- One sheet of a drone motor's stator core, which is 18 mm high in all; 108,000 are needed a year.
- Datum: the motor's axis.
- Inside, the stack is bonded on a 77.9 mm seat. The seat has a round keyway of radius 3.5, centred at radius 41.8, at 180°.
- Outside, 42 magnets turn with their faces at radius 50.5.
- The winding has 36 coils, one to a tooth, 19 turns each. The wire is 0.75 mm over its enamel and is laid in from outside.
- The slots later receive 0.2 mm of insulation on every face.
- The field alternates at up to 1,512 Hz; peak torque on the whole stack is 14.9 N m.
- Working temperature: up to 130 °C.

At 1,512 Hz, eddy loss decides the sheet: it falls with thickness squared, so 0.2 mm has a third of the loss of 0.35 mm. At 108,000 a year, a progressive die pays. The strip comes with bonding varnish, so the stack needs no rivets through its flux path.

The outside is 100 mm, for an air gap of 0.5 mm. Teeth are 3.2 mm wide. A tooth's flux splits two ways in the yoke, which therefore needs at least 1.6 mm; it has 1.9.

Shoes 6.8 mm wide gather flux and hold the coil in. They leave a mouth of 1.8 mm at its narrowest, or 1.4 after insulation, through which the 0.75 mm wire passes. Slot corners have a 0.2 mm radius for the punch.

The bore is 78 mm, with 0.05 mm a side for adhesive. One round key of radius 3.4 fits the keyway and lines up every sheet.

The part in FreeCAD (millimetres):

```python
"""Lamination."""

import FreeCAD as App
import Part
from FreeCAD import Vector
from math import cos, radians, sin, sqrt

SEAT_D = 78
KEY_ANGLE, KEY_R, KEY_DEPTH, KEY_PLAY = 180, 3.5, 0.7, 0.1  # the seat's round keyway; the sheet's key is smaller in radius by KEY_PLAY
KEY_AT = SEAT_D / 2 - KEY_DEPTH + KEY_R
TEETH = 36
STATOR_D, YOKE_D, TOOTH_W, SHOE_W, SHOE_T, PUNCH_R = 100, 81.8, 3.2, 6.8, 0.75, 0.2
SHEET_T = 0.2
AIR_GAP = 0.5

ORIGIN, AXIS = Vector(0, 0, 0), Vector(0, 0, 1)
CUT_Z, CUT_H = -SHEET_T, 3 * SHEET_T  # the cutters stand out on both sides of the sheet


def stator_slot():
    """The winding slot between two teeth, centred on +X; its mouth runs out past the shoes."""
    half_pitch = radians(180 / TEETH)
    # distance along the tooth's centre line, distance from it
    corners = [
        (sqrt((YOKE_D / 2) ** 2 - (TOOTH_W / 2) ** 2), TOOTH_W / 2),
        (STATOR_D / 2 - SHOE_T, TOOTH_W / 2),
        (STATOR_D / 2 - SHOE_T, SHOE_W / 2),
        (STATOR_D / 2 + AIR_GAP, SHOE_W / 2),
    ]
    lower = [
        Vector(
            a * cos(half_pitch) + b * sin(half_pitch),
            b * cos(half_pitch) - a * sin(half_pitch),
            CUT_Z,
        )
        for a, b in corners
    ]
    upper = [Vector(p.x, -p.y, p.z) for p in reversed(lower)]
    sides = Part.makePolygon(lower + upper)
    bottom = Part.Arc(upper[-1], Vector(YOKE_D / 2, 0, CUT_Z), lower[0]).toShape()
    slot = Part.Face(Part.Wire(sides.Edges + [bottom])).extrude(Vector(0, 0, CUT_H))
    corner_edges = [
        e for e in slot.Edges
        if e.BoundBox.ZLength > CUT_H / 2 and e.CenterOfMass.x < STATOR_D / 2
    ]
    return slot.makeFillet(PUNCH_R, corner_edges)


def stator_bore():
    # the key is cut on +X, where it takes the seat's seam away, then turned into place
    seat = Part.makeCylinder(SEAT_D / 2, CUT_H, Vector(0, 0, CUT_Z))
    key = Part.makeCylinder(KEY_R - KEY_PLAY, CUT_H, Vector(KEY_AT, 0, CUT_Z))
    return seat.cut(key).rotated(ORIGIN, AXIS, KEY_ANGLE)


# the disc's seam is turned into a slot
disc = Part.makeCylinder(STATOR_D / 2, SHEET_T).rotated(ORIGIN, AXIS, 180 / TEETH)
slot = stator_slot()
slots = [slot.rotated(ORIGIN, AXIS, (i + 0.5) * 360 / TEETH) for i in range(TEETH)]
lamination = disc.cut(stator_bore()).cut(slots)

result = lamination
Part.show(result)
```
